Needed: 2,000 a year of the plate that ties together the top of a small see-through walking robot. Take its middle as datum, x to the robot's left and y to the rear.
- Below, four M3 standoffs at (±27.3, ±30.2).
- Above, four M3 standoffs for a circuit board at (-24, -22), (28, -17), (-24, 25.5) and (28, 11).
- Flat against the underside, a cell holder 41 mm wide and 76 mm long, centred, with M3 screws at (-10, 10) and (10, -10). Loaded, it weighs 110 g.
- On top, an upright face plate 3 mm thick, its mid-plane at y = -34.1. It has two downward tabs 10.6 mm wide at x = ±14.3, and is drawn down by a flat-head M3 screw at x = 0, which the holder covers.
- Servo leads come up near x = ±25.5, y = 0, with plugs of 7.6 x 2.5 mm already fitted. The cells' two wires share the right-hand way.

The awkward neighbour is the cell holder: it lies flat over the screw that holds the face. That hole is therefore countersunk from below to 6.8 mm, which sinks the 5.5 mm head 0.25 mm under the surface. The cone is 1.8 mm deep and leaves 1.2 mm of the 3 mm sheet.

Everything else is flat profile, so the deck is laser-cut from clear acrylic, and only this one hole is drilled and countersunk afterwards.

The face's tabs drop into slots with 0.25 mm of play in both directions. The front edge is cut straight at y = -40.5, which leaves 4.8 mm of material ahead of the slots.

A 12 mm hole on each side passes a servo plug, 8 mm across its corners, with room for the cells' wires on the right. A 3.5 mm slot runs outward from the right-hand hole and stops short of the rim. Ten plain 3.2 mm holes take the standoff and holder screws. The rest of the outline is a 92 mm disc.

CAD program (CadQuery, mm):

```python
"""Upper deck."""

import cadquery as cq

SHEET = 3  # cast sheet; each lot is measured, and the slots follow it
TAB_PLAY = 0.25
M3_HOLE = 3.2
FLAT_CONE_D = 6.3
FLAT_SUNK = 0.25  # the face's screw head under the deck's surface
COUNTERSINK_D = FLAT_CONE_D + 2 * FLAT_SUNK
DECK_R = 46
UPPER_FRONT = 40.5
POST_X, POST_Y = 27.3, 30.2
CABLE_HOLE_X, CABLE_HOLE_D = 25.5, 12
CABLE_SLOT_END, CABLE_SLOT_W = 43.3, 3.5
POSTS = [(x, y) for y in (-POST_Y, POST_Y) for x in (-POST_X, POST_X)]
FACE_BACK = -32.6
FACE_Y = FACE_BACK - SHEET / 2
FACE_TAB_X, FACE_TAB_W = 14.3, 10.6
CELL_X = 10
HOLDER_SCREWS = [(-CELL_X, 10), (CELL_X, -10)]
SHIELD_HOLES = [(-24, -22), (28, -17), (-24, 25.5), (28, 11)]


def pair(x, y):
    return [(-x, y), (x, y)]


deck = (
    cq.Workplane("XY")
    .circle(DECK_R)
    .extrude(SHEET)
    .pushPoints([(0, -UPPER_FRONT - DECK_R / 2)])
    .rect(2 * DECK_R, DECK_R)
    .cutBlind(SHEET)
    .pushPoints(pair(FACE_TAB_X, FACE_Y))
    .rect(FACE_TAB_W + TAB_PLAY, SHEET + TAB_PLAY)
    .cutBlind(SHEET)
    .pushPoints(pair(CABLE_HOLE_X, 0))
    .circle(CABLE_HOLE_D / 2)
    .cutBlind(SHEET)
    .pushPoints([(-(CABLE_HOLE_X + CABLE_SLOT_END) / 2, 0)])
    .slot2D(CABLE_SLOT_END - CABLE_HOLE_X, CABLE_SLOT_W)
    .cutBlind(SHEET)
    .pushPoints(POSTS + SHIELD_HOLES + HOLDER_SCREWS)
    .circle(M3_HOLE / 2)
    .cutBlind(SHEET)
    .faces("<Z")
    .workplane(origin=(0, FACE_Y, 0))  # the cell holder lies over the face's screw
    .cskHole(M3_HOLE, COUNTERSINK_D, 90)
)

result = deck
```
